At the end of a sweeper's arm, two level decks carry this upright plate, and exchangeable heads bolt to its front.

Datum: midway between the decks, on the plate's centreline.

- The upper deck's underside is at +52.8 mm and lands on the plate over 120 mm. The lower deck, 12.7 mm thick with its top at -52.8 mm, meets the plate's back over 160 mm, from 70 mm on one side of the centreline to 90 mm on the other.
- A head arrives from above and hangs on two necks, 22 mm in diameter and 14 mm long, with axes at ±83, +60 mm.
- Four M12 bolts: ±33, +27 and ±80, -106 mm.
- Two rest sleeves, 41.3 mm outside, stand on the front at ±94, -143 mm. Their 16 mm bores stay open.
- Load: 0.93 kN hanging 255 mm in front, and 0.62 kN sideways 725 mm below datum.
- 120 a year.

Two things size this plate: the necks that hang on it and the part that reaches below the lower deck. The necks are 14 mm long, so 12.7 mm plate fits them with 1.3 mm to spare.

The loads add up to about 0.69 kNm. Over the 133 mm between bolt rows that is 5.2 kN at the lower row, 40 mm below the deck. The plate is 220 mm wide there, but the deck backs only 160 mm of it. On a 160 × 12.7 mm section it gives 48 MPa, so S355 leaves plenty for shocks.

Laser cutting gives the whole outline in one pass. In the middle the plate rises to the upper deck. On each side it drops to a shoulder at +49 mm, exactly under the necks, so an unbolted head rests there. Lower down it widens to 242 mm to back the rest sleeves. Bolt holes are 13 mm, for easy lining up in the field.

The part in FreeCAD (millimetres):

```python
"""Wrist plate, drawn flat: x runs across it, y up, and z forward from the middle of its thickness."""

import FreeCAD as App
import Part
from FreeCAD import Vector

T13 = 12.7
CLEAR = {4: 4.5, 5: 5.5, 6: 6.6, 8: 9, 10: 11, 12: 13, 16: 17}  # clearance holes
SWING_PIN = 25
SWING_BUSH = (SWING_PIN, 32, 25, 39, 3.5)
END_PLAY = 0.3
SHIM_T = 1  # each shim is picked from 0.2 to 2 to suit its weldment
FORK_ROOM = SHIM_T + END_PLAY  # each side of what turns in a welded fork
BOSS_L = 96
DECK_Z = BOSS_L / 2 + SWING_BUSH[4] + FORK_ROOM  # the decks' inner faces, from midway between them
HEAD_BOLTS = [(-33, 27), (33, 27), (-80, -106), (80, -106)]
HOOK = (83, 60, 34.925, 13, 30)  # x, y, outside, bore, length
HOOK_NECK = (22, 14)  # diameter and length of the groove that takes the wrist plate's edge
REST = (94, -143, 41.275, 16, 28)


def mirrored(half):
    """A whole outline from its right half."""
    return [*half, *[(-x, *rest) for x, *rest in reversed(half)]]


shoulder = HOOK[1] - HOOK_NECK[0] / 2
half = [(62, -152, 15), (76, -170, 15), (121, -170, 25), (121, -126, 15), (110, -110, 15), (110, 28, 10), (94, shoulder, 6), (60, shoulder), (60, DECK_Z)]
corners = mirrored(half)
points = [Vector(c[0], c[1], -T13 / 2) for c in corners]
plate = Part.Face(Part.makePolygon(points + points[:1])).extrude(Vector(0, 0, T13))
for x, y, *radius in corners:
    if radius:
        edges = [e for e in plate.Edges if e.CenterOfMass.distanceToPoint(Vector(x, y, 0)) < 0.01]
        plate = plate.makeFillet(radius[0], edges)

holes = [Part.makeCylinder(CLEAR[12] / 2, 2 * T13, Vector(x, y, -T13)) for x, y in HEAD_BOLTS]
holes += [Part.makeCylinder(REST[3] / 2, 2 * T13, Vector(x, y, -T13)) for x, y in mirrored([REST[:2]])]
plate = plate.cut(holes)

result = plate
Part.show(result)
```
